- Connects a robot gripper's body to the steel spigot of its quick changer.
- Datum: centre of the spigot's foot, z = 0, z upward, x across the fingers.
- Spigot: 47.94 mm in diameter. Three M5 screws come down through it on a 13.5 mm radius, at 75°, 180° and 285°, and reach 7.5 mm below the foot.
- Around the spigot, the underside of the changer lies at z = 4 mm, 72 mm across. A soft seal needs 2 mm below it.
- Body: top at z = -15 mm, 60 mm wide in x, 42 mm deep in y. Each side has two M4 threads at z = -30 mm, y = ±10.5 mm.
- Four thin wires come down at x = 11.5 mm, y = 0, and go on into the body. A foam ring round them, 22 mm across, is glued under the part and needs a 3 mm gap above the body.
- Load: a 6 kg part 220 mm below the M4 threads, about 14 N m with the gripper level, of which its own weight makes about 1 N m. In a crash the wrist can apply 107 N m.
- Workshop air. 1,500 a year.

The part joins a round spigot to a flat-sided body, so it starts as a turned piece of 6061-T6 and is milled to a fork. It is painted, but the recess, the threads, the ears' inner faces and the seats of the M4 heads are masked: gaps of 0.03 mm round the spigot and 0.05 mm at each ear leave no room for a coat, and paint under the heads would creep and slacken the screws. The body's sides must be bare under the ears too.

A recess 48 mm wide and 2 mm deep centres the spigot. The three M5 threads are 8.8 mm deep in a 12 mm bridge, beside an 8 mm hole for the wires. The bridge ends 3 mm above the body, which leaves the foam ring its gap.

Two ears stand 60.1 mm apart and slide over the body. They are 10 mm thick and 54 mm wide at the inner face, and narrow outward with the turned outside. Their M4 heads are sunk 4.5 mm. At 14 N m each screw must hold 14 / (4 × 0.0105) = 330 N, which friction carries. A crash puts 2.5 kN on each in shear, or 290 MPa in the thread's 8.8 mm². The screws are the weak point, not the ears.

The part in CadQuery (millimetres):

```python
"""Gripper yoke. The gripper's bracket. The origin lies 18 mm above the centre of the spigot's foot."""

from math import cos, radians, sin
import cadquery as cq

PITCH = {2: 0.4, 2.5: 0.45, 3: 0.5, 4: 0.7, 5: 0.8, 6: 1, 8: 1.25, 10: 1.5}
CLEAR = {2: 2.4, 2.5: 2.9, 3: 3.4, 4: 4.5, 5: 5.5, 6: 6.6, 8: 9, 10: 11}
HEAD = {2: 4.2, 2.5: 5, 3: 6, 4: 7.5, 5: 9, 6: 10.5, 8: 14, 10: 17}
CHANGER_R = 36
CHANGER = 14
CHANGER_SEAL = 2
SPIGOT_R = 24
SPIGOT_FOOT = -18
SPIGOT_CIRCLE = 13.5
SPIGOT_SCREWS = (75, 180, 285)
CONTACT_X = 11.5
CONTACT_D = 8
YOKE_TOP, YOKE_BRIDGE, YOKE_R, YOKE_FLAT, EAR_Z, EAR_R, EAR_SCREW_Y = -CHANGER - CHANGER_SEAL, -30, 43, 40, -48, 27, 10.5
BODY_NECK = 30


def polar(r, angle):
    return (r * cos(radians(angle)), r * sin(radians(angle)))


def both_sides(points):
    return [*points, *((-y, z) for y, z in reversed(points))]


yoke_section = [
    (0, EAR_Z - EAR_R),
    (YOKE_R - 5, EAR_Z - EAR_R),
    (YOKE_R, EAR_Z - 11),
    (YOKE_R, EAR_Z + 9),
    (CHANGER_R - 1, YOKE_TOP),
    (SPIGOT_R + 0.4, YOKE_TOP),
    (SPIGOT_R, YOKE_TOP - 0.4),
    (SPIGOT_R, SPIGOT_FOOT),
    (0, SPIGOT_FOOT),
]

side_view = (
    cq.Workplane("YZ")
    .polyline(both_sides([(EAR_R, EAR_Z - EAR_R), (EAR_R, YOKE_BRIDGE), (YOKE_R + 5, YOKE_BRIDGE), (YOKE_R + 5, 0)]))
    .close()
    .extrude(YOKE_FLAT, both=True)
    .edges("|X and <Z")
    .fillet(EAR_R - 1)
    .edges(cq.selectors.BoxSelector((-1, -EAR_R - 1, YOKE_BRIDGE - 1), (1, EAR_R + 1, YOKE_BRIDGE + 1)))
    .fillet(7)
)

gap = cq.Workplane("XY", origin=(0, 0, YOKE_BRIDGE)).box(
    2 * BODY_NECK + 0.1, 3 * YOKE_R, 3 * EAR_R, centered=(True, True, False)
).translate((0, 0, -3 * EAR_R))

yoke = (
    cq.Workplane("XZ")
    .polyline(yoke_section)
    .close()
    .revolve(360, (0, 0, 0), (0, 1, 0))
    .intersect(side_view)
    .cut(gap)
)

for side in (1, -1):
    ear = cq.Plane(origin=(side * YOKE_FLAT, 0, EAR_Z), xDir=(0, 1, 0), normal=(side, 0, 0))
    yoke = (
        yoke.copyWorkplane(cq.Workplane(ear))
        .pushPoints([(EAR_SCREW_Y, 0), (-EAR_SCREW_Y, 0)])
        .cboreHole(CLEAR[4], HEAD[4], 4.5, depth=YOKE_FLAT - BODY_NECK)
    )

# threads at their major diameter, with the drill's run-out below
yoke = (
    yoke.copyWorkplane(cq.Workplane("XY", origin=(0, 0, SPIGOT_FOOT)))
    .pushPoints([polar(SPIGOT_CIRCLE, a) for a in SPIGOT_SCREWS])
    .cboreHole(5 - PITCH[5], 5, 8.8, depth=8.8 + 2 * PITCH[5])
    .pushPoints([(CONTACT_X, 0)])
    .hole(CONTACT_D, SPIGOT_FOOT - YOKE_BRIDGE)
)

result = yoke
```
